We need 3,600 removable lids a year for the case of a laboratory furnace, closing a top opening of 418 × 438 mm in a flat frame of 490 × 510 mm. With the frame's centre as datum, pilot holes for 4.2 mm screws lie at 189 mm left and right, 227 mm front and back, and at 218 mm left and right, 197 mm front and back. A hot 20 mm flue rises through the lid 85 mm to the right and 207 mm back with cooling air round it, and a 62 mm flange that carries the fume spigot is screwed over that place by three 4.2 mm tapping screws on a 23 mm radius. The frame's back edge is cut away there to a 56 mm circle round the flue's axis, which makes room for the flue and these screws.

The frame is already flat and stiff, so the lid can be a plain sheet without folds: 1.5 mm steel DC01, laser-cut and powder-coated.

At 455 × 472 mm it laps the frame by 18.5 mm at the sides and 17 mm at front and back, but by only 1 mm behind the flue, where the frame is cut away, and leaves at least 6.5 mm of metal outside the screw holes. The eight holes are 5 mm for 4.2 mm screws, which gives 0.4 mm all round for a welded frame's errors.

The flue must not touch painted metal. Its hole is 32 mm, so a 6 mm ring stays open for the cooling air. The 62 mm flange still covers that hole by 15 mm all round, though at the back it bears on only 13 mm of lid and overhangs the edge by 2 mm. Its three screws bite into 3.2 mm pilots in the lid itself, with over 5 mm of metal between each pilot and the hole.

CAD program (build123d, mm):

```python
"""Top cover."""

from build123d import *

DEPTH = 510
SHEET = 1.5
PILOT = 3.2
CLEAR = 5
COVER_W, COVER_D = 455, 472
COVER_SCREWS = [(i * x, j * y) for x, y in ((189, 227), (218, 197)) for i in (-1, 1) for j in (-1, 1)]
FLUE_X = 85
FLUE_Y = 462
EXHAUST_SCREWS = [place.position for place in PolarLocations(23, 3, 30)]
FLUE_D = 20


def rod(d, start, end, mode=Mode.ADD):
    """A round feature along z."""
    with Locations((0, 0, (start + end) / 2)):
        Cylinder(d / 2, abs(end - start), mode=mode)


def holes(places, d, reach=4 * SHEET):
    """Holes through the wall at each place."""
    with Locations(*places):
        rod(d, -reach, reach, Mode.SUBTRACT)


def cover(w, h, screws):
    with BuildPart() as plate:
        with BuildSketch():
            RectangleRounded(w, h, 2)
        extrude(amount=SHEET)
        holes(screws, CLEAR)
    return plate.part


with BuildPart() as top:
    add(cover(COVER_W, COVER_D, COVER_SCREWS))
    with Locations((FLUE_X, FLUE_Y - DEPTH / 2)):
        Hole(FLUE_D / 2 + 6)  # keeps the paint off the hot flue
        holes(EXHAUST_SCREWS, PILOT)

result = top.part
```
